This part is the arm between a quadcopter's body and one of its rotors, with three 3.4 mm motor wires inside. All places count from its inner end: a 25.2 mm socket holds the first 19.5 mm, with a 2 mm locating pin from below at 15 mm; two leg rings with 25.2 mm bores sit at 63 and 91 mm, each with an M3 pin screw from below; and a motor clamp for 25 mm grips from 272.5 mm to its floor at 302.5 mm, with a 2 mm pin from above at 287 mm. The rotor lifts with 78 N at 350.5 mm, and a landing pushes up with 343 N at 170.5 mm through the leg; 240 are needed a year.

Landing, not thrust, sizes this tube. At the socket's mouth it gives 343 N x 151 mm = 52 N m, twice what the rotor gives there. Stock 6061-T6 tube of 25 x 22 mm bears that with 84 MPa. At full thrust its end rises about 1.4 mm.

The bores fix the outside at 25 mm. A 1 mm wall would save about 29 g, but the edge of the first screw hole would then reach some 290 MPa in a landing, above the yield.

The length is 302 mm, which leaves 0.5 mm before the clamp's floor. The pin alone then places the motor, however the saw has cut the end. Pin holes of 2 mm and screw holes of 3.3 mm go through one wall only. At the first screw hole, landing gives about 69 MPa, or some 210 MPa at the hole's edge, still below the yield of 276 MPa.

The model, in FreeCAD:

```python
"""Arm tube."""

import FreeCAD as App
import Part
from FreeCAD import Vector

TUBE_D = 25
TUBE_BORE = 22
FLANGE_AT = 269.5
MOTOR_AT = 622
CLOCK_D = 2
END_ROOM = 0.5  # between the tube's far end and the clamp's floor, so that the pin alone places the motor
SHOULDER = 2
COLLAR_PIN_X = 17
RING_PITCH = 28
ARM_RINGS = (334.5, 334.5 + RING_PITCH)
PIN_HOLE = 3.3  # in the tubes, for the rings' pin screws
CLAMPS = (-75, -52)
SADDLE_MIDDLE = sum(CLAMPS) / 2
TUBE_END = -48
ARM_FROM, ARM_TO = FLANGE_AT + SHOULDER, MOTOR_AT + TUBE_END - END_ROOM
ARM_PINS = [(COLLAR_PIN_X - SHOULDER, -1, CLOCK_D), *((at - ARM_FROM, -1, PIN_HOLE) for at in ARM_RINGS), (MOTOR_AT + SADDLE_MIDDLE - ARM_FROM, 1, CLOCK_D)]
length = ARM_TO - ARM_FROM
bore = TUBE_BORE
pins = ARM_PINS

X = Vector(1, 0, 0)
tube = Part.makeCylinder(TUBE_D / 2, length, Vector(0, 0, 0), X)
tube = tube.cut(Part.makeCylinder(bore / 2, length, Vector(0, 0, 0), X))
tube.rotate(Vector(0, 0, 0), X, 90)  # turns the seam to the side, clear of the pin holes
for x, side, d in pins:
    tube = tube.cut(Part.makeCylinder(d / 2, TUBE_D, Vector(x, 0, (side - 1) * TUBE_D / 2)))

result = tube
Part.show(result)
```
